One of two pivots on which a robot's wrist body tilts; this one also lets a drive shaft through. Measure along the tilt axis from the wrist centre. The steel body has a 25 mm bore from 18 to its face at 25 mm, with two opposed M3 set screws at 21.5. A 25 × 37 × 7 mm bearing in the fork sits at 29 to 36 mm and must be held from outside.

Through the middle runs a 10 mm shaft at about 115 rpm. It needs a drawn needle cup (14 mm outside, 10 long) from 19.55 mm, a 10 × 19 × 5 mm ball bearing from 32.5 mm, and a 20 mm thrust washer, 1.5 mm thick, against the inner end. Side load at the fork bearing is up to 800 N. Everything runs in grease, and 60 a year are wanted.

Every working surface here is round and on one axis, so it is turned from 42CrMo4 bar.

Outside, one 25.01 mm diameter serves both as press fit in the body and as seat for the fork bearing. A 28 mm collar, 1.5 mm thick, holds the bearing's inner ring at 36 mm. Inside, the bore steps from a 20.2 mm recess for the washer to 13.99 mm for the needle cup, opens to 16 mm, and ends at 19.01 mm for the ball bearing.

The thinnest wall under the fork bearing is 3 mm. The 800 N acts 7.5 mm outside the body's face, which bends the section there by only about 4 N/mm², so the bearings set the sizes.

Two 3.1 mm dimples, 2.5 mm deep, take the set screws' points. They lock the pivot against turning and creeping out, which a press fit over 7 mm shouldn't do alone.

The part in FreeCAD (millimetres):

```python
"""Hollow trunnion."""

import FreeCAD as App
import Part
from FreeCAD import Vector
from math import dist, radians, tan

SEAT_FIT = 0.012  # the interference of a bearing ring: m5 on the shaft, N7 in the housing


def profile(outside, inside, edge=0.5):
    """Half the section of a turned piece as (r, z), its outer corners chamfered. Steps read z, d, z, d, ... z."""
    def steps(row):
        return [(row[k] / 2, row[k + end]) for k in range(1, len(row), 2) for end in (-1, 1)]
    points = steps(outside) + steps(inside)[::-1]
    out = []
    for a, b, c in zip(points[-1:] + points[:-1], points, points[1:] + points[:1]):
        convex = (b[0] - a[0]) * (c[1] - b[1]) > (b[1] - a[1]) * (c[0] - b[0])
        if convex and min(dist(a, b), dist(b, c)) > 2.2 * edge:
            out += [tuple(b[i] + (n[i] - b[i]) * edge / dist(b, n) for i in (0, 1)) for n in (a, c)]
        else:
            out.append(b)
    return out


def section(points):
    corners = [Vector(r, 0, z) for r, z in points]
    return Part.Face(Part.makePolygon(corners + corners[:1]))


def spun(points):
    """A body of revolution from (r, z)."""
    return section(points).revolve(Vector(0, 0, 0), Vector(0, 0, 1), 360)


def drill_point(d):
    return d / 2 / tan(radians(70))


def drilled(mouth, out, d, depth):
    """The body that a drill takes away; out points out of the hole."""
    bottom = mouth - out * depth
    hole = Part.makeCylinder(d / 2, depth + 1, bottom, out)
    point = Part.makeCone(d / 2, 0, drill_point(d), bottom, out * -1)
    return hole.fuse(point)


EAR_BEARING = (25, 37, 7)
EAR_JOURNAL = EAR_BEARING[0] + SEAT_FIT
TRUNNION_LOCK = 21.5
IDLER_NEEDLE = 19.55
HOLLOW_TRUNNION = ((18, EAR_JOURNAL, 36, 28, 37.5), (18, 20.2, IDLER_NEEDLE, 14 - SEAT_FIT, 30, 16, 32.5, 19.01, 37.5), 0.3)  # H7 for the idler bearing's standing ring

piece = spun(profile(*HOLLOW_TRUNNION))

# set screws
for side in (1, -1):
    mouth = Vector(0, side * EAR_JOURNAL / 2, TRUNNION_LOCK)
    piece = piece.cut(drilled(mouth, Vector(0, side, 0), 3.1, 2.5))

result = piece
Part.show(result)
```
